To keep dust and splashes out to IP54, a seal is needed between the motor frame of a screw jack and the terminal box on top of it, 1,000 a year. The frame offers a milled seat 64 mm square round a pocket 56 mm wide with its corners cut off by 13 mm, and the box has a floor opening of the same shape in an underside about 71 mm wide. Four feet of the box, 7 mm across on a 50 mm square, stand on the seat and hold the faces 1.5 mm apart, the wires pass through the middle, and some grease and motor warmth reach the joint.

The feet fix the gap at 1.5 mm, so the seal's thickness sets its squeeze. Sheet of 2 mm is pressed by a quarter, enough to follow a cast underside, and the screws cannot crush it further. Nitrile rubber withstands the grease, and a steel-rule die cuts the whole outline in one stroke.

The gasket is 67 mm square with 6 mm corner radii. Its 56 mm opening leaves a 4 mm sealing band on the straight sides of the seat. Four 7.2 mm holes drop over the feet and locate it during assembly.

The narrowest places are the webs between these holes and the opening. I cut the opening's corners off by 14 mm, 1 mm more than the pocket's, which makes the webs 2.1 mm wide. At 13 mm they would be 1.4 mm and could tear when the die is stripped.

The part in CadQuery (millimetres):

```python
"""Box gasket."""

import cadquery as cq

M4_HOLE = 4.5
BOX_W = 73
BOX_WALL = 4
BOX_CORNER = 8
RIM_W = 78
RIM_R = 6
LID_SCREWS = 64
SEAT_W = 64
GASKET_T = 2
BOX_SCREWS, BOX_FOOT, POCKET_W, POCKET_CORNER = 50, 7, SEAT_W - 2 * BOX_WALL, 13


def octagon(width, corner):
    """A square's outline with its corners cut off."""
    far, near = width / 2, width / 2 - corner
    return [(far, near), (near, far), (-near, far), (-far, near), (-far, -near), (-near, -far), (near, -far), (far, -near)]


GASKETS = {"box": (BOX_W - 6, octagon(POCKET_W, POCKET_CORNER + 1), BOX_SCREWS, BOX_FOOT + 0.2),      # width, opening, holes' pitch and size
           "lid": (RIM_W, octagon(BOX_W - 2 * BOX_WALL, BOX_CORNER + 1), LID_SCREWS, M4_HOLE)}


def make_gasket(width, opening, pitch, hole):
    return (
        cq.Workplane("XY")
        .box(width, width, GASKET_T, centered=(True, True, False))
        .edges("|Z").fillet(RIM_R)
        .faces(">Z").workplane(origin=(0, 0, GASKET_T))
        .rarray(pitch, pitch, 2, 2).hole(hole)
        .polyline(opening).close().cutThruAll()
    )


result = make_gasket(*GASKETS["box"])
```
